Staff fill bottles with isopropanol behind this cabinet front, 1800 mm wide and standing from z = 90 to 1900; 20 are needed a year (x from its left edge, z from the room's floor). Sheets 10 mm thick join its back leak-tight: a wall at each edge, a floor at z = 150, a roof at 1890, a partition at x = 1390, and left and right of that a sill at z = 780 and a shelf at 930. A balanced 13.5 kg sash slides before an opening of 1180x790 centred on (700,1225), in guides with M5 screws at x = 14 and 1386, and the wall takes an M18 sash sensor at (1320,880), 557x442.5 panels at (380,421.25) and (1020,421.25), 64 mm button cups at (400,728) and (1000,728), a recess at (1571,653) framed by 10 mm sheets, 274x354 outside, whose 266x346 door hangs on four M4 screws at x = 1718, a 318x458 control plate at (1584,1399) and a 114 mm gauge at (1582,1750).

One sheet has to close the solvent space and put the sash, panels and controls in their places. I mill it from 10 mm polypropylene, which stands isopropanol and can be hot-gas welded to its neighbours. With every opening cut in one sheet, their positions don't depend on the welding.

Grooves 3 mm deep and 10.2 mm wide in the back locate the 10 mm sheets while they are welded. Along the two side edges and the top they become rebates, and round the recess's opening a step 2.1 mm wide is left of them.

The panel openings are 560 x 444 mm. A panel stands on the lower edge and has 1.5 mm of room at the top and at each side. The button cups get 72 mm holes, 4 mm clear all round, and the gauge a 114.5 mm hole. The recess's door has 2 mm of room all round in an opening of 270 x 350 mm.

Screws for guides, control plate, button plates and the recess's hinges go into threads in the sheet itself. An M5 has up to 10 / 0.8 = 12.5 turns there, so no nuts are needed behind the wall. The large opening has 12 mm corner radii.

CAD program (build123d, mm):

```python
"""Front wall."""

import math
from collections import namedtuple
from build123d import *

CUT = Mode.SUBTRACT
SIDES = (-1, 1)
WIDTH, DEPTH, HEIGHT, SKIRT_Z = 1800, 1100, 1900, 90
WALL, THICK, THIN = 10, 15, 5  # the three sheets of the shell
CORNER_R = 6
INNER_RIGHT, INNER_REAR, CEILING = WIDTH - WALL, DEPTH - WALL, HEIGHT - WALL
BAY_X = 1400
MIDDLE_X = BAY_X / 2
PARTITION_X = BAY_X - WALL
STATIONS_X = (400, 1000)
SHELF_Z = 930
GROOVE, GROOVE_PLAY = 3, 0.2  # a sheet's edge stands in a groove of the next while they are welded
EDGE, EDGE_RIGHT, EDGE_REAR, EDGE_PARTITION, EDGE_TOP = WALL - GROOVE, *(face + GROOVE for face in (INNER_RIGHT, INNER_REAR, PARTITION_X, CEILING))
TUBE = 50
FRAME_Z = 100
FLOOR_Z = FRAME_Z + TUBE
FLOOR_TOP = FLOOR_Z + WALL
WORK_OPENING = (110, 1290, 830, 1620)
PANEL_W = 560
PANEL_H = 444
PANEL_Z = 422
PANELS_X = (380, 1020)
DOOR_SPAN, DOOR_Y, DOOR_GAP = 900, 525, 2
UPPER_DOOR = (1395, 810)
NICHE_HINGE = dict(height=44, leaf=20, thick=5, screw=4, screw_at=(13, 12))
STOP_BAR_H = 20
Cover = namedtuple("Cover", "at width height rows columns lap thick", defaults=(4, 30, THIN))
BAY_COVER = Cover((DOOR_Y, UPPER_DOOR[0]), 876, 804, rows=5, columns=6, lap=25, thick=WALL)  # behind the upper doors
BAY_RIM = (DOOR_SPAN + 30, UPPER_DOOR[1] + 30)
TUB_Y, TUB_Z, TUB_FALL = 100, 665, 1  # the low front edge, and degrees
BACK_Y = 680
PLENUM_Y = BACK_Y + THICK
DECK_Z = 790
SILL_Z, TUB_FRONT_Z = DECK_Z - WALL, TUB_Z - 2 * WALL
WALL_RIBS_X = [x - 98 for x in STATIONS_X]
BRIDGE_Z, BRIDGE_W = 715, 200
BEARERS_X = (WALL, *(x + d for x in STATIONS_X for d in (-BRIDGE_W / 2 - WALL, BRIDGE_W / 2)), MIDDLE_X - 2 * WALL, MIDDLE_X + WALL, PARTITION_X - WALL)
HOLSTER_AT = (PARTITION_X, 220, 1000)
GUN_PITCH = 80
GUIDE_SCREW_X, GUIDE_SCREWS_Z = 14, [810 + 214 * k for k in range(6)]
SASH_SWITCH_THREAD = 18
VIEW_R = 12
BELTS_X = (80, 1320)
CLAMP_Z = 880
WEIGHT_TUBE_Z = 1010
TUBE_SHELF = 100
CONTROL_X, CONTROL_Z, CONTROL_W, CONTROL_H = 1584, 1399, 318, 458
CONTROL_SCREWS = [(151 * i, 220 * s) for i in (-1, 0, 1) for s in SIDES] + [(151 * s, 73 * t) for s in SIDES for t in SIDES]
CONTROL_OPENING = (CONTROL_W - 36, CONTROL_H - 40)
DIAL_AT = (1582, 1750)
DIAL_BODY = 114
BUTTON_Z = 728
BUTTON_SCREWS = (132, 88)
BUTTON_CUP_D = 64
NICHE_X = 1571
NICHE_Z = 653
NICHE_W = 270
NICHE_H = 350
NICHE_R = 12
NICHE_HINGE_Z = 98
NICHE_RIM = (NICHE_W + 4, NICHE_H + 4)
LANCE_Y = 300
COLUMN_W = 200
COLUMN_Y = 590
COLUMN_Z = (1040, 1810)
LIFT_Y = 638
CARRIAGE_D = 44
SHIELD_W, SHIELD_Y = 65, 570
ARM_ROOT = LIFT_Y - CARRIAGE_D / 2
NEST_W = 240
NEST_Y = (215, 435)
NEST_Z = 810
NEST_TOP = 1072
YOKE_Z = 955
MANIFOLD_D = 90
MANIFOLD_AT = (1035, INNER_REAR - MANIFOLD_D / 2, 400)
MANIFOLD_FEEDS_X = (160, 200)
PIPE_STAY_Z = 1300
PIPE_STAY_X = [x + 20 * s for x, s in zip(MANIFOLD_FEEDS_X, SIDES)]
CARBOY = (290, 265, 325)
CARBOY_Z = PANEL_Z + (STOP_BAR_H - PANEL_H) / 2
RUNNER_L = CARBOY[1]
SUMP_AT = (600, 460)
GUTTERS_X, GUTTERS_Y = (60, 1340), (60, 1000)  # lead a leak to the sump


def corners(width, height, at=(0, 0)):
    return [(at[0] + s * width / 2, at[1] + t * height / 2) for s in SIDES for t in SIDES]


def moved(points, at):
    return [(at[0] + u, at[1] + v) for u, v in points]


def span(u0, u1, v0, v1, r=0, mode=Mode.ADD):
    """A rectangle of the open sketch, between its limits."""
    oblong(abs(u1 - u0), abs(v1 - v0), ((u0 + u1) / 2, (v0 + v1) / 2), r, mode)


def oblong(width, height, at=(0, 0), r=0, mode=Mode.ADD):
    with Locations(at):
        if r:
            RectangleRounded(width, height, r, mode=mode)
        else:
            Rectangle(width, height, mode=mode)


def holes(points, d):
    with Locations(*points):
        Circle(d / 2, mode=CUT)


def lying(u0, u1, v, thick=WALL):
    """The two ends of the middle of a level sheet's edge, and its thickness; its underside lies at v."""
    return (u0, v + thick / 2), (u1, v + thick / 2), thick


def standing(u, v0, v1, thick=WALL):
    """The same for an upright sheet, whose left face lies at u."""
    return (u + thick / 2, v0), (u + thick / 2, v1), thick


def framed(width, height, at, thick=WALL):
    """The four edges of a frame of sheets with this outer size."""
    (u0, v0), *_, (u1, v1) = corners(width, height, at)
    return [lying(u0, u1, v, thick) for v in (v0, v1 - thick)] + [standing(u, v0 + thick / 2, v1 - thick / 2, thick) for u in (u0, u1 - thick)]


def grooves(name):
    """Routs a sheet's grooves; those along its edges are rebates."""
    for plane, edges in GROOVES[name].values():
        with BuildSketch(plane) as layout:
            for start, end, thick in edges:
                SlotCenterPoint((Vector(start) + Vector(end)) / 2, end, thick + GROOVE_PLAY)
        extrude(layout.sketch, GROOVE, both=True, mode=CUT)


GROOVES = {}  # each sheet's grooved sides: the face's plane, and the edges that stand in it
NICHE_AXIS_X = NICHE_X + (NICHE_W - DOOR_GAP) / 2


def tub_level(y):
    """The height of the tub's floor at y."""
    return TUB_Z + (y - TUB_Y) * math.tan(math.radians(TUB_FALL))


LONG_WALL_EDGES = [
    *[standing(x, SKIRT_Z, HEIGHT) for x in (0, INNER_RIGHT)],
    *[lying(WALL, INNER_RIGHT, z) for z in (FLOOR_Z, CEILING)],
    standing(PARTITION_X, FLOOR_TOP, CEILING),
    lying(BAY_X, INNER_RIGHT, SHELF_Z),
]
REAR_BRACKET_EDGES = [
    *[lying(x - TUBE_SHELF / 2, x + TUBE_SHELF / 2, WEIGHT_TUBE_Z - WALL) for x in BELTS_X],
    lying(*[MANIFOLD_AT[0] + x for x in PIPE_STAY_X], PIPE_STAY_Z, THICK),
]
FLOOR_EDGE, SHELF_EDGE, ROOF_EDGE = (lying(EDGE, EDGE_REAR, z) for z in (FLOOR_Z, SHELF_Z, CEILING))
TUB_EDGES = [
    lying(EDGE, TUB_Y, SILL_Z),
    standing(TUB_Y - WALL, TUB_FRONT_Z, SILL_Z),
    (*[(y, tub_level(y) - WALL / 2) for y in (TUB_Y, DEPTH)], WALL),
    standing(BACK_Y, tub_level(BACK_Y), EDGE_TOP, THICK),
]
HOLSTER_EDGE = lying(HOLSTER_AT[1] - GUN_PITCH, HOLSTER_AT[1] + GUN_PITCH, HOLSTER_AT[2] - THICK, THICK)
PARTITION_EDGE = standing(PARTITION_X, EDGE, EDGE_REAR)
GUTTERS = [*[lying(*GUTTERS_X, y - WALL / 2) for y in GUTTERS_Y], standing(SUMP_AT[0] - WALL / 2, *GUTTERS_Y)]
GROOVES |= {
    "Front wall": {"+Y": (Plane.XZ.offset(-WALL), [*LONG_WALL_EDGES, lying(WALL, PARTITION_X, SILL_Z), *framed(*NICHE_RIM, (NICHE_X, NICHE_Z))])},
    "Rear wall": {"-Y": (Plane.XZ, [*LONG_WALL_EDGES, lying(WALL, PARTITION_X, tub_level(INNER_REAR) - WALL), *REAR_BRACKET_EDGES])},
    "Left wall": {"+X": (Plane.YZ.offset(WALL), [FLOOR_EDGE, *TUB_EDGES, ROOF_EDGE])},
    "Right wall": {"-X": (Plane.YZ, [FLOOR_EDGE, SHELF_EDGE, ROOF_EDGE, *framed(*BAY_RIM, BAY_COVER.at)])},
    "Cover seat": {"+Z": (Plane.XY.offset(WALL), framed(*BAY_RIM, (0, 0)))},
    "Partition": {"-X": (Plane.YZ, [*TUB_EDGES, HOLSTER_EDGE]), "+X": (Plane.YZ.offset(WALL), [SHELF_EDGE])},
    "Floor": {"+Z": (Plane.XY.offset(WALL), [standing(MIDDLE_X - WALL / 2, TUB_Y, PLENUM_Y), PARTITION_EDGE, *GUTTERS])},
    "Roof": {"-Z": (Plane.XY, [lying(EDGE, PARTITION_X, BACK_Y, THICK), PARTITION_EDGE])},
}


def hinge_holes(hinge, heights, side):
    """The screws of the leaves to the left (-1) or right (1) of the hinges' axis, from that axis."""
    across, along = hinge["screw_at"]
    return [(side * across, z + s * along) for z in heights for s in SIDES]


GROOVES |= {
    "Tub floor": {"-Z": (Plane.XY.offset(-WALL), [standing(MIDDLE_X - WALL / 2, 0, PLENUM_Y - TUB_Y + GROOVE)])},
    "Sill": {"-Z": (Plane.XY, [lying(0, EDGE_PARTITION - EDGE, TUB_Y - WALL - EDGE)])},
    "Tub front": {"+Y": (Plane.XZ, [lying(EDGE, EDGE_PARTITION, TUB_Z - WALL), *[standing(x, BRIDGE_Z, SILL_Z) for x in sorted(BEARERS_X)]])},
    "Back wall": {
        "-Y": (Plane.XZ, [standing(x, BRIDGE_Z, DECK_Z - THICK) for x in sorted(BEARERS_X)]),
        "+Y": (Plane.XZ.offset(-THICK), [standing(x, TUB_Z, EDGE_TOP, THICK) for x in WALL_RIBS_X]),
    },
}
NICHE_STILE_L = NICHE_RIM[1] - 2 * WALL
GROOVES |= {
    "Niche rail": {"+Y": (Plane.XZ.offset(-WALL), [lying(EDGE, NICHE_RIM[0] - EDGE, 0, THIN)])},
    "Niche stile": {"+X": (Plane.YZ.offset(WALL), [lying(0, NICHE_STILE_L, 0, THIN)])},
    "Niche door": {"+Y": (Plane.XZ.offset(-NICHE_HINGE["thick"] - WALL), framed(*NICHE_RIM, (NICHE_AXIS_X - NICHE_X, 0), WALL + DOOR_GAP))},
}
COLUMN_H, COLUMN_SIDE_W = COLUMN_Z[1] - COLUMN_Z[0], BACK_Y - COLUMN_Y - EDGE
GROOVES |= {
    "Arm": {"-Z": (Plane.XY, [lying(-SHIELD_W / 2, SHIELD_W / 2, SHIELD_Y - WALL / 2 - ARM_ROOT)])},
    "Column front": {"+Y": (Plane.XZ.offset(-WALL), framed(COLUMN_W, COLUMN_H, (0, COLUMN_H / 2)))},
    "Column side": {"+Z": (Plane.XY.offset(WALL), [standing(COLUMN_SIDE_W - WALL, 0, COLUMN_H)])},
}
NEST_FRONT, NEST_REAR = (y - LANCE_Y for y in NEST_Y)
NEST_BACK_W = NEST_W - 2 * EDGE
GROOVES |= {
    "Nest floor": {"+Z": (Plane.XY, [*[standing(x, NEST_FRONT, NEST_REAR) for x in (-NEST_W / 2, NEST_W / 2 - WALL)], lying(-NEST_W / 2, NEST_W / 2, NEST_REAR - WALL)])},
    **{
        f"{hand} nest side": {up: (Plane.YZ.offset(-s * WALL / 2), [lying(NEST_FRONT, NEST_REAR, YOKE_Z - NEST_Z), standing(NEST_REAR - WALL, -GROOVE, NEST_TOP - NEST_Z)])}
        for hand, up, s in zip(("Left", "Right"), ("+X", "-X"), SIDES)
    },
    "Nest back": {"+Z": (Plane.XY.offset(WALL), [lying(0, NEST_BACK_W, YOKE_Z - NEST_Z)])},
}
GROOVES["Carboy runner"] = {"+Z": (Plane.XY.offset(WALL), [lying(0, RUNNER_L, CARBOY_Z - THICK - FLOOR_TOP, THICK)])}

with BuildPart() as wall:
    with BuildSketch(Plane.XZ):
        span(0, WIDTH, SKIRT_Z, HEIGHT)
        span(*WORK_OPENING, VIEW_R, CUT)
        for x in PANELS_X:
            oblong(PANEL_W, PANEL_H, (x, PANEL_Z), CORNER_R, CUT)
        oblong(NICHE_W, NICHE_H, (NICHE_X, NICHE_Z), NICHE_R, CUT)
        holes(moved(hinge_holes(NICHE_HINGE, (-NICHE_HINGE_Z, NICHE_HINGE_Z), 1), (NICHE_AXIS_X, NICHE_Z)), NICHE_HINGE["screw"])
        oblong(*CONTROL_OPENING, (CONTROL_X, CONTROL_Z), CORNER_R, CUT)
        holes(moved(CONTROL_SCREWS, (CONTROL_X, CONTROL_Z)), 5)
        holes([DIAL_AT], DIAL_BODY + 0.5)
        for x in STATIONS_X:
            holes([(x, BUTTON_Z)], BUTTON_CUP_D + 8)
            holes(corners(*BUTTON_SCREWS, (x, BUTTON_Z)), 4)
        holes([(x, z) for x in (GUIDE_SCREW_X, BAY_X - GUIDE_SCREW_X) for z in GUIDE_SCREWS_Z], 5)
        holes([(BELTS_X[1], CLAMP_Z)], SASH_SWITCH_THREAD)
    extrude(amount=-WALL)
    grooves("Front wall")

result = wall.part
```
